This piece joins a ball nut to a hollow push rod and travels 50 mm in a 20 bore. Datum: the rod's end face, positive toward the motor.

Ahead of the datum the rod offers a 12.5 seat, 4 deep, then M12 × 1 to 18.5. The ball nut is 11.98 across and 13 long, with its shoulder at 9.5 and an M10 × 1 nose 5 long ahead of it. A 6 mm screw passes right through. Rod and nut must share one axis within a few hundredths.

It also carries three rings: a bumper at the front (19.4 × 2, bore 14 under a 0.9 lip, 15.3 elsewhere), a split magnet 19.4 × 15.4 × 3, and a split wear ring 19.8 × 16.9 × 8. With the slide drawn in, the rear stop stands at 23.5 and must be met after 1 more of travel.

Thrust is 466 N, and a crash gives about 1,150 N. Yearly need: 1,500.

Two parts have to be coaxial, so the spigot for the rod and the pocket for the nut are turned in one chucking. Brass C360 cuts cleanly and does not disturb the ring magnet.

The spigot is 12.48 and the pocket 12, each with 0.02 of play. They do the centring; the M12 and M10 threads only pull. A 2 wide relief ahead of the spigot lets the M12 thread run out. The 6.6 bore clears the screw by 0.3.

The main body is 19.4 across, 0.3 clear of the bore all round, and 20.5 long, so it ends level with the ball nut. Grooves 0.1 longer than their rings hold magnet and wear ring, and the bumper snaps over a 14.9 collar.

The weakest section in a crash lies at the thread relief, 10.5 over the 6.6 bore, or 52 mm²: 22 MPa. Flats 17 apart at the rear take a spanner.

The model, in CadQuery:

```python
"""Nut holder. Z = 0 is the front face of the 19.4 body, 2 behind the rod's end face; Z runs toward the motor."""

import cadquery as cq

LEAD_IN = 0.5
EDGE_BREAK = 0.3
BUMPER_T = 2
NECK_D, NECK_L, NECK_COLLAR_D = 14, 1, 14.9
HOLDER_D, HOLDER_L, HOLDER_BORE = 19.4, 20.5, 6.6
NOSE_THREAD, NOSE_L, FINE_PITCH = 12, 17, 1  # from the rod's seat, which is level with the bumper's face
NOSE_RELIEF_D, NOSE_RELIEF_W, NOSE_CHAMFER = 10.5, 2, 0.7
SPIGOT_D, SPIGOT_L, CENTRING_PLAY = 12.5, 3, 0.02  # spigot and pocket centre rod and ball nut; the threads only pull
NUT_SEAT, NUT_D, NUT_TAP_DEEP, NUT_DRILL_DEEP = 7.5, 12, 6.5, 8.1
RING_MAGNET_FROM, RING_MAGNET_BORE, RING_MAGNET_L = 2.5, 15.4, 3
WEAR_FROM = 7
WEAR_BORE = 16.9
WEAR_L = 8
GROOVE_PLAY = 0.1
HOLDER_FLATS, HOLDER_FLATS_L = 17, 4
NUT_THREAD = 10


def tapped_hole(d, deep, drilled, pitch, z):
    """A blind thread with its flat-bottomed tap drill, down from the height z."""
    thread = cq.Workplane("XY", origin=(0, 0, z)).circle(d / 2).extrude(-deep)
    drill = cq.Workplane("XY", origin=(0, 0, z)).circle((d - pitch) / 2).extrude(-drilled)
    return thread.union(drill)


def bumper_neck(length):
    """A groove and a collar in front of the face at Z = 0."""
    collar = (
        cq.Workplane("XY", origin=(0, 0, -NECK_L))
        .circle(NECK_COLLAR_D / 2)
        .extrude(-(length - NECK_L))
        .faces("<Z")
        .edges()
        .chamfer(EDGE_BREAK)
    )
    return cq.Workplane("XY").circle(NECK_D / 2).extrude(-NECK_L).union(collar)


NOSE_TIP, SPIGOT_END = -BUMPER_T - NOSE_L, -BUMPER_T - SPIGOT_L

body = cq.Workplane("XY").circle(HOLDER_D / 2).extrude(HOLDER_L).edges("%CIRCLE").chamfer(LEAD_IN)
spigot = (
    cq.Workplane("XY")
    .circle((SPIGOT_D - CENTRING_PLAY) / 2)
    .extrude(SPIGOT_END)
    .faces("<Z")
    .edges()
    .chamfer(EDGE_BREAK)
)
nose = cq.Workplane("XY").circle(NOSE_THREAD / 2).extrude(NOSE_TIP).faces("<Z").edges().chamfer(NOSE_CHAMFER)
holder = body.union(bumper_neck(BUMPER_T)).union(spigot).union(nose)

# Thread relief, and the grooves of magnet and wear ring
for d, start, wide in (
    (NOSE_RELIEF_D, SPIGOT_END - NOSE_RELIEF_W, NOSE_RELIEF_W),
    (RING_MAGNET_BORE, RING_MAGNET_FROM, RING_MAGNET_L + GROOVE_PLAY),
    (WEAR_BORE, WEAR_FROM, WEAR_L + GROOVE_PLAY),
):
    holder = holder.cut(cq.Workplane("XY", origin=(0, 0, start)).circle(HOLDER_D).circle(d / 2).extrude(wide))

holder = (
    holder.faces(">Z")
    .workplane(origin=(0, 0, 0))
    .cboreHole(HOLDER_BORE, NUT_D, HOLDER_L - NUT_SEAT)
    .faces(">Z")
    .edges(cq.selectors.RadiusNthSelector(0))
    .chamfer(LEAD_IN)
)
holder = holder.cut(tapped_hole(NUT_THREAD, NUT_TAP_DEEP, NUT_DRILL_DEEP, FINE_PITCH, NUT_SEAT))

flats = (
    cq.Workplane("XY", origin=(0, 0, HOLDER_L))
    .pushPoints([(0, side * (HOLDER_FLATS + HOLDER_D) / 2) for side in (1, -1)])
    .rect(HOLDER_D, HOLDER_D)
    .extrude(-HOLDER_FLATS_L)
)
result = holder.cut(flats)
```
